- The knob with which an operator sets the power on an RF generator's front panel, turned endlessly with two fingers.
- Datum: the panel's front face and the encoder's axis.
- Shaft: 6 across, stands 7.5 out of the face. Its last 7 mm have a flat 1.5 from the axis, facing down at assembly.
- The knob must not rub on the panel; leave about 0.8.
- Neighbours: a display window begins 37 to one side, and the first key 38.5 to the other. Fingers need room between.
- It must come off again for service, with no fixing seen from the front.
- Indoor use, dry hands or gloves. One per machine, 200 a year.

The neighbours leave 37 mm on the tighter side. A diameter of 29 gives two fingers a good hold and still leaves 22.5 mm to the window's edge. The knob is turned from 6061 bar and anodised, which suits 200 a year without a mould.

It is 9 thick. The shaft reaches 6.7 into it past the 0.8 gap, so the bore is blind, 7 deep, and the front stays plain. At 6.05 it slips onto the shaft without wobble.

A radial hole for an M3 set screw, 4 from the back, meets the shaft's flat. The flat takes the torque, and the screw sits on the underside, out of sight. A screw 10 long ends 11.5 from the axis, 3 mm below the rim, so fingers don't feel it. Both edges have a chamfer of 0.6.

The part in FreeCAD (millimetres):

```python
"""Generator knob. Its back lies on z = 0, 0.8 in front of the panel's face; z points to the operator, and -y down."""

import FreeCAD as App
import Part
from FreeCAD import Vector

FRONT = Vector(0, -1, 0)
SLIP_FIT = 0.05
KNOB_D = 29
KNOB_T = 9
KNOB_EDGE = 0.6
KNOB_BORE = (6, 7)
KNOB_SCREW_Z = 4

knob = Part.makeCylinder(KNOB_D / 2, KNOB_T)
knob = knob.makeChamfer(KNOB_EDGE, [e for e in knob.Edges if isinstance(e.Curve, Part.Circle)])
bore = Part.makeCylinder((KNOB_BORE[0] + SLIP_FIT) / 2, KNOB_BORE[1])
screw = Part.makeCylinder(3 / 2, KNOB_D, Vector(0, 0, KNOB_SCREW_Z), FRONT)  # set screw from below
knob = knob.cut(bore).cut(screw)

result = knob
Part.show(result)
```
